This is the only bearing of a hand coffee mill's shaft, so it alone keeps the cone burr from touching the ring burr.

Heights are from the top face of the steel bridge that carries it, which is 2.28 mm thick with an 8.85 mm hole.
- Shaft: 5.95 mm journal. Its M6 thread is passed up through the bearing at assembly.
- Above: a nylon washer, 12 mm across with a 6.4 mm hole, sits at +8 and brings 150 N down.
- Below: the cone's top rises to −32 at the finest setting. Leave 8 mm above it for a spring and washer, which bear on this part.
- The cone's base is at −49, and free play may let it swing by 0.15 mm at most.
- The hand pushes sideways with 30 N at +57.

It must be fixed without welding, at a bench press. Beans touch it, and it should run for years without service. 50,000 a year.

Length is what limits the swing. The bore is 6.03 mm, just enough to pass the thread, which leaves 0.08 mm of play. With the bearing running from +8 to −23, 31 mm in all, the cone's base swings 0.04 + 0.08 × 26/31 = 0.11 mm. A 12 mm bearing, from +8 to −4, would allow 0.34.

It is turned and reamed from C260 brass, which runs well on steel and lacks the lead of free-cutting grades. A 10.5 mm shoulder carries the washer's load on the bridge. An 8.8 mm seat fills the hole, and its lower edge is staked out to 10 mm underneath. The tail narrows to 7.8 mm to leave room for beans.

Staking could pinch the bore. Between +1 and −7 it is therefore relieved to 6.4 mm, so the shaft can't be gripped there, and the space holds food-grade grease.

The part in OpenSCAD (millimetres):

```openscad
// Bush.

$fn = 96;

BRIDGE_T = 2.28;
BUSH_D = 10.5;
BUSH_H = 8;
BUSH_SEAT = 8.8;
BUSH_BORE = 6.03;  // reamed to pass the M6 thread
BUSH_TAIL = 7.8;
BUSH_DROP = 23;  // its tail reaches down toward the cone
// inside the stake, which can't pinch the shaft there; filled with food-grade grease
RELIEF_D = 6.4;
RELIEF_TOP = 1;
RELIEF_END = -7;
FLARE_D = 10;
FLARE_H = 0.8;
RELIEF = [
    [BUSH_BORE / 2, RELIEF_TOP],
    [RELIEF_D / 2, RELIEF_TOP - 1],
    [RELIEF_D / 2, RELIEF_END + 1],
    [BUSH_BORE / 2, RELIEF_END],
];
end_d = FLARE_D;
end_h = FLARE_H;
chamfer = 0.3;

module bush() {
    rotate_extrude()
        polygon(concat(
            [
                // tail
                [BUSH_BORE / 2, -BUSH_DROP],
                [BUSH_TAIL / 2, -BUSH_DROP],
                [BUSH_TAIL / 2, -BRIDGE_T - end_h],
                // staked under the bridge by a hollow punch
                [end_d / 2, -BRIDGE_T - end_h],
                [end_d / 2, -BRIDGE_T],
                // seat
                [BUSH_SEAT / 2, -BRIDGE_T],
                [BUSH_SEAT / 2, 0],
                // head
                [BUSH_D / 2, 0],
                [BUSH_D / 2, BUSH_H - chamfer],
                [BUSH_D / 2 - chamfer, BUSH_H],
                [BUSH_BORE / 2, BUSH_H],
            ],
            // down the bore
            RELIEF
        ));
}

bush();
```
